A floor stand for a labeling machine is fabricated from rectangular mild steel tube, 80 x 60 mm outside with a 2.5 mm wall and 5 mm outer corner radius. Three of its tube ends lie open near the floor, where dust and mop water would get in and shoes knock against them. Design the closure for these ends: it must seal for good, survive kicks, go through powder coating with the stand, and project no more than 5 mm beyond the tube. We need 360 a year.

The closure has to be permanent, tight and able to take the coating oven, which rules out a push-in plastic plug. A plate of the tube's own S235, welded all round, does all three.

The plate is 78 x 58 mm, 1 mm smaller than the tube on every side. Its edge therefore lands on the 2.5 mm wall: 1.5 mm of wall supports it and 1 mm stays free as a ledge for the weld bead. A plate of full size would leave no corner to weld into. The corner radius is 4 mm, so the ledge keeps its width round the corners.

At 3 mm it is slightly thicker than the wall, so kicks don't dent it, and it stays inside the 5 mm allowed. It is a plain laser-cut blank without holes or bends, and fits either way up.

The model, in build123d:

```python
"""Tube cap."""

from build123d import *

TUBE_W = 80
TUBE_H = 60
TUBE_R = 5
CAP_T = 3


def outline(corners, plane=Plane.XY):
    """A face through corners (x, y) or (x, y, radius)."""
    with BuildSketch() as sketch:
        Polygon(*[c[:2] for c in corners], align=None)
        for x, y, r in (c for c in corners if len(c) == 3):
            fillet(sketch.vertices().sort_by_distance((x, y, 0))[0], r)
    return plane * sketch.sketch


def oblong(x, y, r):
    return outline([(x[0], y[0], r), (x[1], y[0], r), (x[1], y[1], r), (x[0], y[1], r)])


def half(size):
    return -size / 2, size / 2


with BuildPart() as cap:
    extrude(oblong(half(TUBE_W - 2), half(TUBE_H - 2), TUBE_R - 1), amount=CAP_T)

result = cap.part
```
